Please design the piece that carries a steered front wheel on a small robot car. One design has to serve left and right, 2,000 a year in all.

Take the crossing of the vertical steering axis and the wheel axis as datum. Fixed plates lie 13.5 mm above and below it. Through each comes a pivot screw with an M3 thread 6 mm long, which must hold firmly in your part and be removable. The wheel's axle runs in two 5 x 10 x 4 mm ball bearings, their outer faces 6.5 mm inboard and 9.2 mm outboard. Link balls with collars 6 mm high are bolted on with M3, 23 mm behind and 9 mm inboard, centred 5 mm above and 5 mm below the datum.

The wheel's middle is 26 mm outboard and carries 14 N, or 70 N in a knock. A stalled servo loads the upper ball with up to 115 N sideways and 28 N up or down. Indoor use.

Two thousand a year of one shape justify a mould, and glass-filled nylon is stiff enough. I make the part symmetrical above and below the wheel axis, so turning it over gives the other hand. The mould parts on that plane, and slides form the bearing seats.

The barrel is 14 mm across, with 2 mm of wall round 9.94 mm press seats. The bore between them is about 8.5 mm, which leaves a shoulder for each outer ring. The upright boss ends at ±13.3 mm, 0.2 mm short of each plate. Threads in nylon would wear, so 4 mm holes, 7.5 mm deep, take brass inserts; 1.5 mm of wall remains between hole and bore.

The arm is 8 mm wide and 4 mm thick, which fits between the two ball collars. At its root, 15.2 mm from the bolt, the stalled servo gives at most about 41 MPa of bending from the sideways load and 20 MPa from the vertical one. The sideways load also twists the arm, as it acts 5 mm above its middle: 115 x 5 = 575 N mm, or 1150 N mm when the lower ball's link passes the whole load on. That is up to 1150 / (0.246 x 8 x 4²) = 37 MPa of shear. Glass-filled nylon in room air bears about 110 MPa in tension and 60 MPa in shear, so the plain section holds.

The root has 1.2 mm radii above and below the arm, and also at its two sides, where the sideways bending peaks. Sharp corners there can double the 41 MPa, which with the other 20 MPa makes 102 MPa and leaves next to nothing in hand. A radius of 0.15 of the arm's width raises the 41 MPa only about 1.7 times, to 70 MPa, which makes 90 MPa in all. The barrel is round, so I give the side radii a flat to run into: a rib as thick as the arm, 0.8 mm proud, along the barrel's whole back. It ends flush with the barrel, so it adds no sharp inner corner of its own.

The model, in build123d:

```python
"""Knuckle. The right knuckle, with y inboard; turned over, it is the left one. Each bearing is shut in between its shoulder and the axle's head or the hub."""

import math
from build123d import *

UP = (Align.CENTER, Align.CENTER, Align.MIN)
DOWN = (Align.CENTER, Align.CENTER, Align.MAX)
SIDES = (-1, 1)  # below, above; on the arm, outboard, inboard
DRAFT = 1
M3_CLEAR = 3.2
INSERT_HOLE = 4
PLATE = 2
BASE_Z = 19
PILLAR_L = 25
BRACE_Z = BASE_Z + PILLAR_L
CAP_Z = BRACE_Z + PLATE
END_PLAY = 0.2
KNUCKLE_HALF = (CAP_Z - BASE_Z) / 2 - END_PLAY
KNUCKLE_D, KNUCKLE_BOSS_D, KNUCKLE_IN, KNUCKLE_OUT = 14, 8.5, 6.5, 9.2  # leaves the axle 0.3 of end float
KNUCKLE_BORE, KNUCKLE_PIN_L, BEARING_PRESS = 8.6, 7.5, 0.06
ARM_BACK, ARM_IN, ARM_KNEE, ARM_W, ARM_T, ARM_ROOT_R = 23, 9, 14, 8, 4, 1.2
ARM_RIB = 0.8  # stands proud along the barrel's back, as a flat for the arm's side radii
BEARING_OD = 10
BEARING_W = 4


def rounded(corners):
    """A polygon from (x, y, corner radius)."""
    with BuildSketch(mode=Mode.PRIVATE) as outline:
        Polygon(*[c[:2] for c in corners], align=None)
        for x, y, radius in corners:
            if radius:
                fillet(outline.vertices().sort_by_distance((x, y, 0))[0], radius)
    face = outline.sketch.face()
    return face if face.normal_at().Z > 0 else -face


def taper(height):
    return height * math.tan(math.radians(DRAFT))


r, seat = KNUCKLE_D / 2, (BEARING_OD - BEARING_PRESS) / 2
with BuildPart() as knuckle:
    with Locations(Plane.XZ.offset(-KNUCKLE_IN)):
        Cylinder(r, KNUCKLE_IN + KNUCKLE_OUT, align=UP)
    with BuildSketch():
        Circle(KNUCKLE_BOSS_D / 2 + taper(KNUCKLE_HALF))
    extrude(amount=KNUCKLE_HALF, both=True, taper=DRAFT)
    with BuildSketch() as arm:
        with Locations((0, -KNUCKLE_OUT)):
            Rectangle(r + ARM_RIB, KNUCKLE_IN + KNUCKLE_OUT, align=(Align.MAX, Align.MIN))
        SlotCenterPoint((-ARM_KNEE / 2, 0), (-ARM_KNEE, 0), ARM_W)
        SlotCenterPoint((-(ARM_KNEE + ARM_BACK) / 2, ARM_IN / 2), (-ARM_BACK, ARM_IN), ARM_W)
        with Locations((-ARM_BACK, ARM_IN)):
            Circle(ARM_W / 2 + 0.5)
            Circle(M3_CLEAR / 2, mode=Mode.SUBTRACT)
        fillet([arm.vertices().sort_by_distance((-r - ARM_RIB, s * ARM_W / 2, 0))[0] for s in SIDES], ARM_ROOT_R)  # the arm's side corners
    extrude(amount=ARM_T / 2, both=True)
    fillet([e for e in knuckle.edges().filter_by(Axis.Y) if e.center().X > -r and abs(abs(e.center().Z) - ARM_T / 2) < 0.01], ARM_ROOT_R)  # above and below
    half = [(0, KNUCKLE_IN), (seat + 0.3, KNUCKLE_IN), (seat, KNUCKLE_IN - 0.3), (seat, KNUCKLE_IN - BEARING_W), (KNUCKLE_BORE / 2, KNUCKLE_IN - BEARING_W)]
    other = [(KNUCKLE_BORE / 2 - 0.1, BEARING_W - KNUCKLE_OUT), (seat, BEARING_W - KNUCKLE_OUT), (seat, 0.3 - KNUCKLE_OUT), (seat + 0.3, -KNUCKLE_OUT), (0, -KNUCKLE_OUT)]
    revolve(rounded([(*p, 0) for p in half + other]), Axis.Y, mode=Mode.SUBTRACT)
    for s in SIDES:
        with Locations(Plane((0, 0, s * KNUCKLE_HALF), z_dir=(0, 0, s))):
            Cylinder(INSERT_HOLE / 2, KNUCKLE_PIN_L, align=DOWN, mode=Mode.SUBTRACT)

result = knuckle.part
```
